Two of these plates, 22 mm apart, form the hub of a folding six-rotor aircraft. They hold two fixed and four folding arms.

Datum: hub centre, x along the fixed arms. Positions repeat in all four quadrants, in mm.

- M2.5 screws for arm pivots at (20.5, 35.5)
- Fixed-arm clamps at (40, 10.5) and (92, 10.5); posts at (76, 10.5)
- Flight catches at (32.9, 84.9) and (26.8, 88.4)
- Stowage catches at (82.4, 23.4) and (82.6, 16.4)
- Battery tray or belly cover at (23, 22)
- M3 gimbal screws at (15, 91)
- Motor leads must pass through the middle
- Thrust puts 75 N on a flight catch and 63 N the other way on its pivot, both square to the plate
- Hard landing: each leg's mounts, screwed on at (92, 10.5) and (76, 10.5), push 931 N at x = 100 and pull 631 N at x = 68
- Outdoor use; low mass matters
- 6,000 a year

The plate must be light and hold many screw positions true to each other. I choose 2 mm quasi-isotropic carbon/epoxy sheet. Aluminium of the same thickness would weigh 2.7 / 1.55 = 1.7 times as much.

All the holes are routed or drilled in one setting. Their pattern is symmetrical about both axes, so one plate serves as top and bottom.

The outline is 193 mm along the fixed arms and 206 mm over its four tabs. Six windows at 60° remove material between the screw groups. A central opening of 69 × 50 mm passes the leads. There is also a slot on the axis of each fixed arm.

M2.5 screws get 2.7 mm holes and the gimbal screws 3.2 mm. Clamps and posts tie the two plates together, so both share the landing loads; that bending is still to be tested. Extra 2.7 mm holes at (36, 92), (72.7, 58.7) and (79.5, 46.9) take accessories. I put none at (23, 91) or (20, 51). The flight catch between the plates would cover 0.3 mm of each hole at (23, 91), and at (20, 51) a 2 mm nut inside the hub would stop the arm's socket, which passes 0.6 mm from the plate. Corners have a 1.8 mm radius for the router.

The part in build123d (millimetres):

```python
"""Centre plate."""

import math
from build123d import *

PLATE = 2  # thickness
CLEAR_D, M3_CLEAR_D = 2.7, 3.2
CORNER_R = 1.8  # routed corners
CLAMP_SCREWS = 21
INNER_CLAMP_X, OUTER_CLAMP_X = 40, 92
ARM_ANGLE = 60
PIVOT_R = 41
FOLDED_SPLAY = 1.8
FLIGHT_CLIP_AT, STOW_CLIP_AT = 49, 61.5  # from the pivot
CLIP_SCREWS = (14, 21)  # behind the tube's axis
LEG_X = 84
BLOCK_FOOT = OUTER_CLAMP_X - LEG_X
HUB_OUTLINE = [(96.5, 0), (96.5, 26), (94.5, 30), (92, 32), (73.2, 64.6), (72.5, 68.5), (44, 85), (44, 103), (23, 103), (19.5, 96.5), (0, 96.5)]
HUB_WINDOW = [(0, 48.5), (6, 48.5), (8, 50.5), (14.6, 50.5), (24.5, 68), (18.7, 78.5), (11.5, 78.5), (9, 76.5), (0, 76.5)]
HUB_OPENING = [(34.5, 0), (34.5, 10), (29.8, 18), (19, 18), (15, 25), (0, 25)]
SPOKE_SLOT_X, SPOKE_SLOT = 58, [(11, 0), (11, 2.5), (6.5, 2.5), (4, 4.5), (0, 4.5)]  # on the axis of each fixed arm
DECK_X, DECK_Y = 23, 22  # screws of the cover plate and the standoffs
GIMBAL_HOLES = [(15, 91)]  # M3
ACCESSORY_HOLES = [(36, 92), (72.7, 58.7), (79.5, 46.9)]  # clear of the flight catches and the arms' sockets
QUADRANTS = [(1, 1), (-1, 1), (-1, -1), (1, -1)]


def sin(angle):
    return math.sin(math.radians(angle))


def cos(angle):
    return math.cos(math.radians(angle))


def fourfold(points):
    return [(sx * x, sy * y) for x, y in points for sx, sy in QUADRANTS]


def about_y(half):
    return [(x, y) for x, y in half if x] + [(-x, y) for x, y in reversed(half) if x]


def about_x(half):
    return [(x, y) for x, y in half if y] + [(x, -y) for x, y in reversed(half) if y]


def about_both(quarter):
    return about_x(about_y(quarter))


def routed(points):
    """A polygon with routed corners."""
    with BuildSketch() as shape:
        with BuildLine():
            Polyline(*points, close=True)
        make_face()
        fillet(shape.vertices(), CORNER_R)
    return shape.sketch


def arm_place(sx, sy, angle=FOLDED_SPLAY):
    """Origin on the pivot, x along the arm, which stands at this angle to the fixed arm."""
    return Pos(sx * PIVOT_R * cos(ARM_ANGLE), sy * PIVOT_R * sin(ARM_ANGLE)) * Rot(0, 0, 90 - 90 * sx + sx * sy * angle)


STOW_CLIPS = [arm_place(sx, sy) * Pos(STOW_CLIP_AT, 0) * Rot(0, 0, 90 - 90 * sx * sy) for sx, sy in QUADRANTS]
FLIGHT_CLIPS = [arm_place(sx, sy, ARM_ANGLE) * Pos(FLIGHT_CLIP_AT, 0) * Rot(0, 0, 90 + 90 * sx * sy) for sx, sy in QUADRANTS]


def clip_holes(clips):
    return [tuple((clip * Pos(0, -back)).position)[:2] for clip in clips for back in CLIP_SCREWS]


PIVOT_HOLES = fourfold([(PIVOT_R * cos(ARM_ANGLE), PIVOT_R * sin(ARM_ANGLE))])
DECK_HOLES = fourfold([(DECK_X, DECK_Y)])
INNER_CLAMP_HOLES = fourfold([(INNER_CLAMP_X, CLAMP_SCREWS / 2)])
OUTER_CLAMP_HOLES = fourfold([(OUTER_CLAMP_X, CLAMP_SCREWS / 2)])
BLOCK_HOLES = fourfold([(LEG_X - BLOCK_FOOT, CLAMP_SCREWS / 2)])


def centre_plate_layout():
    windows = {"window": (routed(about_y(HUB_WINDOW)), [Rot(0, 0, k * ARM_ANGLE) for k in range(6)]),
               "central opening": (routed(about_both(HUB_OPENING)), [Pos()]),
               "spoke slot": (routed(about_both(SPOKE_SLOT)), [Pos(side * SPOKE_SLOT_X, 0) for side in (1, -1)])}
    screws = clip_holes(STOW_CLIPS + FLIGHT_CLIPS) + PIVOT_HOLES + DECK_HOLES + INNER_CLAMP_HOLES + OUTER_CLAMP_HOLES + BLOCK_HOLES
    return routed(about_both(HUB_OUTLINE)), windows, {CLEAR_D: screws + fourfold(ACCESSORY_HOLES), M3_CLEAR_D: fourfold(GIMBAL_HOLES)}


def flat_piece(outline, windows, holes):
    with BuildPart() as plate:
        with BuildSketch():
            add(outline)
            for shape, places in windows.values():
                with Locations(*places):
                    add(shape, mode=Mode.SUBTRACT)
        extrude(amount=PLATE, dir=(0, 0, 1))
        for d, centres in holes.items():
            with Locations(*centres):
                Hole(d / 2)
    return plate.part


result = flat_piece(*centre_plate_layout())
```
